A robot vacuum's brush frame rocks on two steel pins. Each pin lies in an open half-round groove on top of a chassis post, and this part holds it down. Origin: the pin's axis, in the middle of the post.

- Pin 3 mm in diameter, along x. The groove below it is 3.2 mm wide, and the post's flat top lies level with the axis.
- The post has holes for 2.6 mm screws at y ±6; their heads are 5 mm wide.
- The frame's arm moves past at x 3.2 mm, and must not rub.
- Motion: 7° up and 1.5° down, many times a minute, with dust about and no grease.
- Load: up to 15 N upward, when half the robot's weight comes on one pin.
- 400,000 a year, two in each robot.

The pin rocks dry and in dust, so I choose acetal, which slides on steel without grease. The cap has the other half of the bearing, a groove of 1.6 mm radius, and it sits flat on the post, so tightening the screws can't pinch the pin.

Its ears are 2.2 mm thick. Over the groove it rises to 3.4 mm, which leaves 1.8 mm above the pin. Taken as a beam between the screws, 15 N × 12 mm / 4 = 45 N mm on a section of 5.6 × 1.8 mm gives 15 MPa, well within acetal's strength. The raised block is 6.4 mm long, so the screw heads just clear it.

A width of 5.6 mm leaves 0.4 mm to the moving arm. The cap is the same both ways round, so it can't be fitted back to front. It can be put on upside down: the raised block then stands on the pin, with the ears more than 2 mm off the post, and the screws would clamp the pin. Whoever fits it must see that the groove faces down and the ears lie flat on the post. It is injection moulded; a ridge in the tool forms the groove.

The model, in CadQuery:

```python
"""Pivot cap."""

import cadquery as cq

MEDIUM = 2.6  # thread-forming screws
THROUGH = {MEDIUM: 2.9}
BOSS = {MEDIUM: 5.6}

PIVOT_BORE = 3.2
SADDLE_SCREW = 6
CAP_EAR = 2.2

cap = (
    cq.Workplane("XY")
    .slot2D(2 * SADDLE_SCREW + BOSS[MEDIUM], BOSS[MEDIUM], 90)
    .extrude(CAP_EAR)
    .union(cq.Workplane("XY").box(BOSS[MEDIUM], 6.4, 3.4, centered=(True, True, False)))
    .cut(cq.Workplane("YZ").circle(PIVOT_BORE / 2).extrude(5, both=True))
    .cut(
        cq.Workplane("XY")
        .pushPoints([(0, -SADDLE_SCREW), (0, SADDLE_SCREW)])
        .circle(THROUGH[MEDIUM] / 2)
        .extrude(CAP_EAR)
    )
)

result = cap
```
